Design the block that holds a delivery robot's hub motor and slides with it, 13.3 mm each way. Origin: axle centre, in the plane of the guide posts; x outboard, y rearward, z up, mm.

Two 10 mm posts lean 20° rearward and pass y ±55 at axle height; use ball bushings 10 × 19 × 29. The axle's end is 25 long, 16 across, with flats 13 apart above and below, and a shoulder at x 12.5. A steel cap, 54 × 25 × 10, clamps it from below with M6 at y ±17.

Springs press on 24 mm seats, square to the posts, at z 39.5. A rubber stop meets the top, z 44, at y 30. A lifting hook screws to the rear end, which leans with the posts through y 82, M5 at 22 and 47 down from its top edge.

The tyre takes 285 N at x 48.5, and the motor 12 N m. Free room: x −14 to 26. 4,000 a year.

Everything lies in one plane, so a 25 mm flat bar of 6061-T6 does it, as thick as the axle's end is long. The bar is sawn with both ends mitred at 20 degrees, then milled, level for the axle and tilted for the bores.

The tyre's offset twists the carriage with 285 × 48.5 = 13.8 N m. Each post therefore gets two bushings, at the ends of a 70 mm bore with their centres 41 mm apart, which is 39 mm in height, and the twist puts 13,800 / (2 × 39) = 177 N on each bushing. The motor's 12 N m gives a thrust of 12,000 / 85 = 141 N, which at x 48.5 turns the carriage about the upright with 6.8 N m. As the lean sets a post's two bushings 14 mm apart fore and aft, the twist adds 2 × 177 × 14 = 5.0 N m to that. The posts, 110 mm apart, take both with 11,800 / (2 × 110) = 54 N on each bushing, which makes 231 N along x.

At right angles to that, the motor's 12 N m tips the carriage fore and aft with 12,000 / (2 × 41) = 146 N. Thrust and tyre load push square to the posts with 141 × cos 20° + 285 × sin 20° = 230 N, or 58 N on each bushing, and because the axle lies 7 mm below the middle of the bushings they add 230 × 7 / (2 × 41) = 20 N. That makes 224 N, so the hardest pressed bushing carries √(231² + 224²) = 322 N, under 60% of the 549 N that an LM10UU bears at rest. The 19 mm bores leave 3 mm of wall each side. Lands milled square to the posts give the springs a flat seat.

The axle enters a 16.1 mm pocket from below and rests on its upper flat. An arch 58 mm wide makes room for the cap. Its roof stands 0.5 mm above the lower flat, so the screws squeeze the axle before the cap touches the block. Above the pocket 37.5 mm of metal remains.

The model, in CadQuery:

```python
"""Wheel carriage. It stands level on z = 0, under the axle; its bores and its ends lean by the rake."""

from math import cos, radians, sin, tan
import cadquery as cq

WHEEL_D = 170
AXLE_Z, AXLE_D, AXLE_FLATS = WHEEL_D / 2, 16, 13
RAKE = 20
CARRIAGE_T = 25
CARRIAGE_H = 75
CARRIAGE_LOW = 54
CARRIAGE_ARCH = (58, 25)
CARRIAGE_TOP = CARRIAGE_LOW + CARRIAGE_H
GUIDE_Y, CARRIAGE_ENDS = 55, (-70, 82)  # at the axle's height
LAND_W, LAND_DIP = 36, 4.5  # the faces round each bore's ends, square to it
LOW_LAND, TOP_LAND = CARRIAGE_LOW + LAND_DIP, CARRIAGE_TOP - LAND_DIP
BORE_L = (TOP_LAND - LOW_LAND) / cos(radians(RAKE))
BUSH = (19, 29)
CAP_SCREW_Y = 17
HOOK_HOLES = (22, 47)
HOOK_THREAD = 10


def pair(x, y):
    return [(-x, y), (x, y)]


def slope(angle):
    return tan(radians(angle))


def raked(y, z):
    """Where a line along the slides, which passes y at the axle's height, reaches the height z."""
    return y + (z - AXLE_Z) * slope(RAKE)


LEAN = (0, sin(radians(RAKE)), cos(radians(RAKE)))  # along the slides, upward
HOOK_Y = raked(CARRIAGE_ENDS[1], CARRIAGE_TOP)
HOOK_SEAT = cq.Plane((0, HOOK_Y, CARRIAGE_H), (1, 0, 0), (0, LEAN[2], -LEAN[1]))
HOOK_SCREWS = [(0, down) for down in HOOK_HOLES]  # the carriage's rear end, from its top edge

AXLE_POCKET = AXLE_D + 0.1
CAP_THREAD = 14


def block(size, low, high, on="XY"):
    """Square pads or pockets."""
    return (
        cq.Workplane(on)
        .workplane(offset=low)
        .box(size[0], size[1], high - low, centered=(True, True, False))
    )


def tapped(body, d, pitch, depth, at, on):
    """Blind threads from the plane downward, with the tap drill's run-out."""
    return (
        body.copyWorkplane(on)
        .pushPoints(at)
        .hole(d, depth)
        .pushPoints(at)
        .hole(d - pitch, depth + 3 * pitch)
    )


ends = [[(raked(y, CARRIAGE_LOW + z), z) for z in (0, CARRIAGE_H)] for y in CARRIAGE_ENDS]
part = (
    cq.Workplane("YZ")
    .polyline([*ends[0][::-1], *ends[1]])
    .close()
    .extrude(CARRIAGE_T / 2, both=True)
    .cut(block((CARRIAGE_T, CARRIAGE_ARCH[0]), 0, CARRIAGE_ARCH[1]))
    .cut(block((CARRIAGE_T, AXLE_POCKET), 0, AXLE_Z + AXLE_FLATS / 2 - CARRIAGE_LOW))
)
for y in (-GUIDE_Y, GUIDE_Y):
    land = cq.Plane((0, raked(y, LOW_LAND), LAND_DIP), (1, 0, 0), LEAN)
    for low in (-15, BORE_L):
        part = part.cut(block((CARRIAGE_T, LAND_W), low, low + 15, on=land))
    part = part.cut(cq.Workplane(land).circle(BUSH[0] / 2).extrude(BORE_L))  # H7 seats for LM10UU
part = part.edges("%CIRCLE").chamfer(0.4)
part = tapped(
    part, 6, 1, CAP_THREAD, pair(CAP_SCREW_Y, 0), cq.Workplane("YX", origin=(0, 0, CARRIAGE_ARCH[1]))
)
part = tapped(part, 5, 0.8, HOOK_THREAD, HOOK_SCREWS, cq.Workplane(HOOK_SEAT))

result = part
```
